- Carries one jaw of a pair of parallel jaw pliers in its lever; the jaw turns on it by about 25° each stroke.
- The jaw is 10 mm thick and centred on the mid-plane, with a 6 mm hole.
- A 2 mm lever plate lies on each side, its inner face 5.15 mm from the mid-plane, also with a 6 mm hole.
- Play in the holes: about 0.06 mm, since it shows up as tilt at the noses.
- Worst load: 3,550 N from the jaw, shared by both plates.
- It is fitted after the levers are riveted up, and it must hold the plates from spreading.
- Greased, used indoors, about 50,000 strokes.
- Two per tool, 10,000 a year.

Riveting this pin would put hammering loads into a finished lever, so it is a loose pin held by a standard E-clip at each end. It is turned from C45 bar, hardened against wear, ground and blackened.

The diameter is 5.94 mm, with all the play taken off the pin so that the holes can be reamed to size. Shear is 3,550/(2 × 27.7) = 64 MPa. Bending between jaw and plates is higher, about 315 MPa, and still easy for hardened steel.

The grooves follow DIN 6799 for the size 4 clip: 4 mm across and 0.75 wide for a 0.7 clip. They start 7.2 mm from the middle, 0.05 outside the plates. The 18.4 mm length leaves 1.25 mm of metal beyond each groove. Chamfers of 0.3 mm lead the pin through the three holes.

The part in FreeCAD (millimetres):

```python
"""Jaw pin."""

import FreeCAD as App
import Part
from FreeCAD import Vector

JAW_PIN_D = 6
PIN_PLAY = 0.06
SIDE_PLAY = 0.15
CLIP_PLAY = 0.05
JAW_T = 10
SHEET = 2
PIN_L, PIN_CHAMFER = 18.4, 0.3
JAW_CLIP = (4, 9, 0.7)
CHEEK_Z = JAW_T / 2 + SIDE_PLAY  # a cheek's inner face, at the pins
CLIP_Z = CHEEK_Z + SHEET + CLIP_PLAY
d = JAW_PIN_D
clip = JAW_CLIP

groove, _, thick = clip
pin = Part.makeCylinder((d - PIN_PLAY) / 2, PIN_L, Vector(0, 0, -PIN_L / 2))
rims = [e for e in pin.Edges if isinstance(e.Curve, Part.Circle)]
pin = pin.makeChamfer(PIN_CHAMFER, rims)

# grooves to DIN 6799
base = Vector(0, 0, CLIP_Z)
ring = Part.makeCylinder(d, thick + CLIP_PLAY, base).cut(
    Part.makeCylinder(groove / 2, thick + CLIP_PLAY, base)
)
pin = pin.cut(ring).cut(ring.mirror(Vector(0, 0, 0), Vector(0, 0, 1)))

result = pin
Part.show(result)
```
